- Purpose: in a ball nut with four separate circuits, lift the balls off the shaft's groove and set them down one groove back.
- Datum: the nut's axis and its middle plane.
- Balls: 3.002 mm, on a 41 mm circle; right-hand lead 5 mm. Returns are centred at −15, −5, +5 and +15 mm.
- Shaft: 40 mm over its ridges, edges rounded to R0.4.
- Nut: 42 mm bore, with a lengthwise slot out to 49 mm diameter. The slot's sides are radial, 26° either side of its middle, with R1 outer corners. The nut's grooves open into it with mouths 3.5 mm wide.
- Ends: closed by flat rings at ±22.5 mm.
- Motion: balls pass at about 0.5 m/s, pushing each other, in both directions.
- Grease, damp air; 400 a year.

Four identical curved channels in one small piece suit moulding even at 400 a year, if the tool simply opens and shuts. So all channels open along one radial pull with 2° of draft, and the ends taper 0.6° from the widest line. Glass-filled nylon is tough and runs well in grease.

The strip fills the slot, whose radial sides keep it from dropping inward. It is 44.9 mm long, leaving 0.1 mm for the nylon to swell.

Each channel raises the ball's centre by 1.3 mm to a radius of 21.8 mm, so the ball clears the ridge by 0.3 mm. The channel is 3.2 mm wide in the middle, 0.2 mm over the ball, and widens to 3.5 mm at the sides to match the nut's mouths. About 1.1 mm of nylon remains above it.

The inner face is at 40.6 mm diameter. It clears the shaft by 0.3 mm, yet reaches 0.2 mm below the ball's centre, so it pushes the ball up and over.

The part in build123d (millimetres):

```python
"""Deflector."""

import math
from build123d import *

LEAD = 5
BALL_D, BALL_CIRCLE = 3, 41
NUT_L = 57
WIPER_T = 6
CIRCUITS = 4
CIRCUIT_STEP = 2 * LEAD
RETURN_ANGLE, RETURN_LIFT, CHANNEL_W, CHANNEL_DRAFT = 24, 1.3, 3.2, 2
DEFLECTOR_BORE, DRAFT = 40.6, 0.6  # the walls reach under a ball's middle, and so push it up the shaft's flank
SLOT_D, SLOT_ANGLE, SLOT_R = 49, 26, 1  # a push fit between radial sides, so the strip can't drop inward
END_PLAY = 0.1  # between the wipers, for the nylon to swell
MOUTH_W = 3.5
TRACK_END = NUT_L / 2 - WIPER_T
PARTING = (SLOT_D / 2 - SLOT_R) * math.cos(math.radians(SLOT_ANGLE) - math.asin(SLOT_R / (SLOT_D / 2 - SLOT_R)))
RETURN_PLACES = [Pos(Z=(k - (CIRCUITS - 1) / 2) * CIRCUIT_STEP) for k in range(CIRCUITS)]


def dovetail():
    """Section of the deflector's slot."""
    side = Vector(SLOT_D, 0).rotate(Axis.Z, SLOT_ANGLE)
    with BuildSketch() as section:
        Polygon((0, 0), (side.X, -side.Y), (side.X, side.Y), align=None)
        with Locations(Rot(Z=90)):
            Circle(SLOT_D / 2, mode=Mode.INTERSECT)
        fillet(section.vertices().group_by(Axis.X)[-1], SLOT_R)
    return section.sketch


def ball_path(angle):
    """A ball's centre, so many degrees from its return: there it rises over the ridge and goes back one lead."""
    over = math.pi / 2 * math.sin(math.pi / 2 * max(-1, min(1, angle / RETURN_ANGLE)))
    r = BALL_CIRCLE / 2 + RETURN_LIFT * math.cos(over)
    return Vector(r, 0, LEAD * (angle / 360 - math.sin(over) / 2)).rotate(Axis.Z, angle)


def across_path(angle):
    """The plane square to the ball's path."""
    way = ball_path(angle + 0.1) - ball_path(angle - 0.1)
    return Plane(ball_path(angle), x_dir=way.cross(Vector(-1, 0, 0)), z_dir=way)


def deflector_body():
    """The deflector before its face and channels are cut; its ends are drafted from where it is widest."""
    section = dovetail()
    with BuildPart() as body:
        with BuildSketch(Plane.YZ.offset(PARTING)):
            Rectangle(SLOT_D, 2 * TRACK_END - END_PLAY)
        extrude(amount=2 * BALL_D, both=True, taper=DRAFT)
        extrude(section, amount=NUT_L, both=True, mode=Mode.INTERSECT)
    return body.part


def channel_section(angle):
    """The return channel, open toward the shaft."""
    width = CHANNEL_W + (MOUTH_W - CHANNEL_W) * (angle / SLOT_ANGLE) ** 2
    with BuildSketch(across_path(angle)) as section:
        with BuildLine():
            roof = CenterArc((0, 0), width / 2, CHANNEL_DRAFT, 180 - 2 * CHANNEL_DRAFT)
            Polyline(roof @ 1, roof @ 1 + (roof % 1) * BALL_D, roof @ 0 - (roof % 0) * BALL_D, roof @ 0)
        make_face()
    return section.sketch


body, channel = deflector_body(), loft([channel_section(a) for a in range(-RETURN_ANGLE - 9, RETURN_ANGLE + 10, 3)])
with BuildPart() as deflector:
    add(body)
    with Locations(Rot(Z=90)):
        Hole(DEFLECTOR_BORE / 2)
    with Locations(*RETURN_PLACES):
        add(channel, mode=Mode.SUBTRACT)

result = deflector.part
```
